- Job: holds a centrifuge rotor upright on the bench while its buckets are hung and taken off.
- Datum: the flat underside of the rotor's foot, on the rotor's axis.
- Foot: 56 mm across, round a bore 28 mm wide and 48 mm deep whose mouth is coned to 36 mm over 8 mm.
- Inside that bore, two drive pins reach down to 38 mm above the datum.
- Six buckets hang on a 50 mm radius, their tips 5 mm above the datum. To come off, each moves 8 mm outward and drops 20 mm.
- Load: 62 N of rotor; 100 N pressed down at 107.5 mm from the axis must not tip it, even with the buckets off (51 N).
- Wet hands, detergent, 70% ethanol.
- 150 a year; no money for dies.

The shape is a wide foot under a slim post, so turning it from solid would waste most of the metal. It is sand cast in A356, and only post, shoulder and sole are turned.

The post is 27.4 mm thick, 0.3 mm free all round, with a tapered lead. It is 34 mm high and so ends 4 mm below the drive pins. The rotor rests on a shoulder 41 mm above the bench, which leaves about 25 mm under a bucket that has been moved outward.

The base is 155 mm across. With the buckets off, tipping takes 51 × 77.5 / (107.5 − 77.5) = 132 N at the rotor's edge. The base is cored out to walls of 7 to 9 mm, and it stands on a ring 8 mm wide, which is quick to face flat. The outer sides have draft for the pattern. Paint keeps cleaning fluids off the casting.

CAD program (FreeCAD, mm):

```python
"""Stand. Heights count from the bench; the brief's datum, the underside of the rotor's foot, lies at z = BOSS_H, 41 mm up."""

import math

import FreeCAD as App
import Part
from FreeCAD import Vector

SPIN_Z = 157
FOOT_Z = -116  # this one counts from SPIN_Z, the plane in which the buckets spin
BASE_R, BASE_H, BASE_DRAFT, BASE_ROUND, BASE_CONE = 77.5, 16, 0.7, 2.5, 25
BOSS_R, BOSS_FILLET, BOSS_DRAFT, BOSS_H = 26, 6, 0.5, SPIN_Z + FOOT_Z
SPIGOT_R, SPIGOT_H, SPIGOT_LEAD = 13.7, 34, 1.5
SOLE_R, STAND_WALL = 69.5, 6  # the base is cored out
STAND_TOP = BOSS_H + SPIGOT_H


def outline(*corners):
    """A closed face through corners (x, z) or (x, z, radius)."""
    points = [Vector(c[0], 0, c[1]) for c in corners]
    starts, ends, arcs = [], [], []
    for i, corner in enumerate(corners):
        point = points[i]
        start = end = point
        arc = None
        if len(corner) == 3:
            radius = corner[2]
            back = (points[i - 1] - point).normalize()
            ahead = (points[(i + 1) % len(points)] - point).normalize()
            half = back.getAngle(ahead) / 2
            start = point + back * (radius / math.tan(half))
            end = point + ahead * (radius / math.tan(half))
            middle = point + (back + ahead).normalize() * (radius / math.sin(half) - radius)
            arc = Part.Arc(start, middle, end).toShape()
        starts.append(start)
        ends.append(end)
        arcs.append(arc)

    edges = []
    for i, arc in enumerate(arcs):
        if arc:
            edges.append(arc)
        edges.append(Part.LineSegment(ends[i], starts[(i + 1) % len(starts)]).toShape())
    return Part.Face(Part.Wire(edges))


def stand_section():
    roof, core = BOSS_H - 1.5 * STAND_WALL, BOSS_R - STAND_WALL - 1
    return outline(
        (0, STAND_TOP), (SPIGOT_R - SPIGOT_LEAD, STAND_TOP), (SPIGOT_R, STAND_TOP - 3 * SPIGOT_LEAD), (SPIGOT_R, BOSS_H, 1),  # post
        (BOSS_R - BOSS_DRAFT, BOSS_H), (BOSS_R, BASE_CONE, BOSS_FILLET), (BASE_R - BASE_DRAFT, BASE_H, BASE_ROUND), (BASE_R, 0),  # base
        (SOLE_R, 0), (SOLE_R - 1, BASE_H - STAND_WALL, 3), (core, BASE_CONE - STAND_WALL, 8), (core - 2, roof, 5), (0, roof))  # hollow


stand = stand_section().revolve(Vector(0, 0, 0), Vector(0, 0, 1), 360)

result = stand
Part.show(result)
```
